A valve block stands on the end cover of an air cylinder. One fastener must clamp it there and let the chamber's air through the same hole. Heights count from the cover's face.

- Block: a seat at 15 mm above the face, at the bottom of a well 13.5 mm across and 25 mm deep. Below the seat is a 10.3 mm hole.
- Cover: die-cast aluminium, threaded M10 x 1 from 1.15 to 10.5 mm below the face, drilled to 12.1. An O-ring round the hole seals block to cover.
- Air passage: at least 20 mm², 0.7 MPa.
- Tightened from above to 15 N m.
- 3,000 a year, indoors.

The only way in is down a 13.5 mm well, so the head is round, 13 across, with a 6 mm hexagon socket 4.5 deep. The shank is 24 long: 15 through the block and 9 into the cover, which stays clear of the thread's end at 10.5. About 7 mm of full thread holds in the aluminium.

A 5.5 mm bore runs right through and gives 23.8 mm². Well and bore hold the same air, so nothing has to seal under the head.

At 15 N m the bolt pulls with about 7,500 N. The thread's 64.5 mm² less the bore leaves 41, or 184 MPa, which steel takes. I turn it from free-cutting steel, broach the socket and zinc plate it.

The part in build123d (millimetres):

```python
"""Hollow bolt. z = 0 is the underside of its head, 15 mm above the cover's face; z points up, away from the cover."""

from build123d import *

BOLT_D = 10
BOLT_L = 24
BOLT_HEAD = 13
BOLT_HEAD_L = 7
BOLT_BORE = 5.5
BOLT_KEY = 6
BOLT_KEY_L = 4.5
DOWN = (Align.CENTER, Align.CENTER, Align.MAX)


def half_section(points):
    with BuildSketch(Plane.XZ) as sketch:
        with BuildLine():
            Polyline(*points, close=True)
        make_face()
    return sketch.sketch


def solid_section(points):
    return half_section([(0, points[0][1]), *points, (0, points[-1][1])])


def hexagon(across_flats, z=0):
    with BuildSketch(Plane.XY.offset(z)) as sketch:
        RegularPolygon(across_flats / 2, 6, major_radius=False)
    return sketch.sketch


def hole(d, depth):
    """Cuts a hole down from the current locations."""
    Cylinder(d / 2, depth, align=DOWN, mode=Mode.SUBTRACT)


BOLT_OUTSIDE = [(BOLT_D / 2 - 0.7, -BOLT_L), (BOLT_D / 2, 0.7 - BOLT_L), (BOLT_D / 2, 0), (BOLT_HEAD / 2, 0), (BOLT_HEAD / 2, BOLT_HEAD_L - 0.5), (BOLT_HEAD / 2 - 0.5, BOLT_HEAD_L)]

with BuildPart() as bolt:
    revolve(solid_section(BOLT_OUTSIDE), Axis.Z)
    Hole(BOLT_BORE / 2)
    with Locations((0, 0, BOLT_HEAD_L)):
        hole(BOLT_KEY, BOLT_KEY_L + 1)
    extrude(hexagon(BOLT_KEY, BOLT_HEAD_L), -BOLT_KEY_L, mode=Mode.SUBTRACT)

result = bolt.part
```
